- Job: last mechanical stop of a screw-driven lift. If the limit sensor fails and the drive runs past its buffers, this part must halt the nut before the lift's rollers leave their channels.
- Neighbour: a hardened ball screw, 50 mm across, that turns. The part turns with it. The screw is bought to order, and its maker can add one simple machined feature before delivery.
- Neighbour: a ball nut that travels along the screw without turning. Its end is a flat ring, 75 mm outside and 50 inside.
- The stop must act 3 to 15 mm after the buffers are met.
- Load: the drive can press the nut on with up to 90 kN for a moment. Marks after such a stop are acceptable, slipping is not.
- Room: 80 mm across and 40 mm along the screw.
- Greasy, indoors. 36 a year.

Clamping on a greasy, hardened screw would depend on friction, and slipping is ruled out. So the collar is held by a pin through collar and screw, and the screw's maker drills the matching cross hole.

It is a ring turned from C45, 70 mm outside and 30 long, with a 50.1 mm bore that slides over the screw. The 12 mm cross hole runs through the middle of its length and leaves 9 mm of metal on either side. At 90 kN the pin presses on two walls of 10 x 12 mm, which is 375 MPa. That may mark the hole, as the brief accepts, but the pin still has to shear before anything slips. It is loaded in double shear, where 90 kN would put 398 MPa on a solid 12 mm pin, too much for soft steel. So it is a heavy-duty slotted spring pin, ISO 8752, 12 x 70, of hardened spring steel: it takes at least 104 kN in double shear, 15% more than the load, and its own spring keeps it in the hole.

The 70 mm diameter gives the nut a contact ring 10 mm wide and stays inside the 80 mm of room. The exact stopping point is set by where the screw is drilled, so the collar needs no adjustment.

The model, in CadQuery:

```python
"""Stop collar. Stalls a drive that overruns its upper limit, before the rollers can leave their channels."""

import cadquery as cq

SCREW_D = 50
SAFETY_D = 70
STOP_COLLAR_L = 30
CROSS_PIN_D = 12

cross_pin = cq.Workplane("YZ").cylinder(2 * SAFETY_D, CROSS_PIN_D / 2)

result = (
    cq.Workplane("XY")
    .cylinder(STOP_COLLAR_L, SAFETY_D / 2)
    .faces(">Z")
    .workplane()
    .hole(SCREW_D + 0.1)
    .cut(cross_pin)
)
```
